The rear end of a balancing cylinder has to be closed and hung on a pivot pin. Everything is measured from the pin's axis.

The pin is 60 mm and runs in two bronze bushes, 70 mm outside and 60 mm long each. The pivot bosses stand 122 mm apart. The cylinder tube is 140 mm outside, starts at 86 mm and has an M110 × 2 internal thread 24 mm long. The piston comes back to 111 mm. The pin must end up square to a port at the tube's other end, whatever the thread's start, and a 19 mm slotted nut is available to lock that position.

The tube pulls away from the pin with up to 147 kN. The space behind the piston holds air, moves in and out with each stroke, and needs an M12 × 1.5 breather. Quantity: 150 a year.

One turned piece of C45 does the whole job: a 140 mm body like the tube, then an M110 × 2 thread that ends at 108 mm, 3 mm short of the piston. The thread enters the tube by 22 mm. Behind it 19 mm stays free for the lock nut, so the foot can be turned until its pin is square and then held.

Two flats 120 mm apart let it swing between the bosses and match the two bushes end to end in a 70 mm cross bore. Behind the bore 20 mm of steel remains. Counting only that, 147,000 / (2 × 20 × 120) gives 31 MPa in shear.

Air leaves by an 8 mm hole drilled from the thread's end, 45 mm off centre, which meets the breather's port in the side. It passes clear of the bushes.

The part in FreeCAD (millimetres):

```python
"""Cylinder foot: z runs from its rear end toward the tube, and the pin's axis crosses it at z = 55."""

import FreeCAD as App
import Part
from FreeCAD import Vector

LEAD_IN = 1


def spun(profile, origin=Vector(0, 0, 0), x_dir=Vector(1, 0, 0), z_dir=Vector(0, 0, 1)):
    """A body of revolution about z_dir; profile: (radius, height) points."""
    points = [origin + x_dir * r + z_dir * h for r, h in profile]
    return Part.Face(Part.makePolygon(points + points[:1])).revolve(origin, z_dir, 360)


def hole_profile(d, depth, pitch=None):
    """The half section of a drilled hole, or of a tapped one if it has a pitch."""
    r = d / 2
    profile = [(0, 0), (r, 0), (r, -depth)]
    if pitch:
        core, end = r - pitch / 2, depth + 3 * pitch
        return profile + [(core, -depth), (core, -end), (0, -end - 0.6 * core)]
    return profile + [(0, -depth - 0.6 * r)]


PIVOT_PIN = 60

CAP_THREAD = 110
BUSH = (PIVOT_PIN + 0.06, 70, 60)
FOOT_FLATS = 120
FOOT_EYE = 55
FOOT_SHOULDER = 62
FOOT_END = 108
CYLINDER_OUTSIDE = 140
RELIEF = 5
FOOT_LENGTH = FOOT_EYE + FOOT_SHOULDER
FOOT_TOP = FOOT_EYE + FOOT_END
EDGE = 2
GROOVE_FLOOR = 106
FITTING_PITCH = 1.5  # of the breather's M12 stem
BREATHER_PORT, VENT_X = Vector(-CYLINDER_OUTSIDE / 2, 0, FOOT_LENGTH - 12), -45  # vents the room behind the piston


def make_cylinder_foot():
    """A turned end with two flats and a cross bore for its bush."""
    outside, thread = CYLINDER_OUTSIDE / 2, CAP_THREAD / 2
    foot = spun([
        (0, 0),
        (outside - EDGE, 0),
        (outside, EDGE),
        (outside, FOOT_LENGTH - EDGE),
        (outside - EDGE, FOOT_LENGTH),
        (GROOVE_FLOOR / 2, FOOT_LENGTH),
        (GROOVE_FLOOR / 2, FOOT_LENGTH + RELIEF),
        (thread, FOOT_LENGTH + RELIEF),
        (thread, FOOT_TOP - EDGE),
        (thread - EDGE, FOOT_TOP),
        (0, FOOT_TOP),
    ])

    # vent and breather port
    across, outward = Vector(0, -1, 0), Vector(-1, 0, 0)
    foot = foot.cut(spun(hole_profile(8, FOOT_END - FOOT_SHOULDER + 14), Vector(VENT_X, 0, FOOT_TOP)))
    foot = foot.cut(spun(hole_profile(8, CYLINDER_OUTSIDE / 2 + VENT_X), BREATHER_PORT, across, outward))
    foot = foot.cut(spun(hole_profile(12, 14, FITTING_PITCH), BREATHER_PORT, across, outward))

    # flats
    for y in (-FOOT_FLATS / 2 - 30, FOOT_FLATS / 2):
        foot = foot.cut(Part.makeBox(160, 30, 310, Vector(-80, y, -10)))

    # bush seat, with its lead-in
    r = BUSH[1] / 2
    seat = [(0, -FOOT_FLATS - 1), (r, -FOOT_FLATS - 1), (r, -LEAD_IN), (r + LEAD_IN, 0), (0, 0)]
    foot = foot.cut(spun(seat, Vector(0, -FOOT_FLATS / 2, FOOT_EYE), Vector(1, 0, 0), Vector(0, -1, 0)))
    return foot.removeSplitter()


result = make_cylinder_foot()
Part.show(result)
```
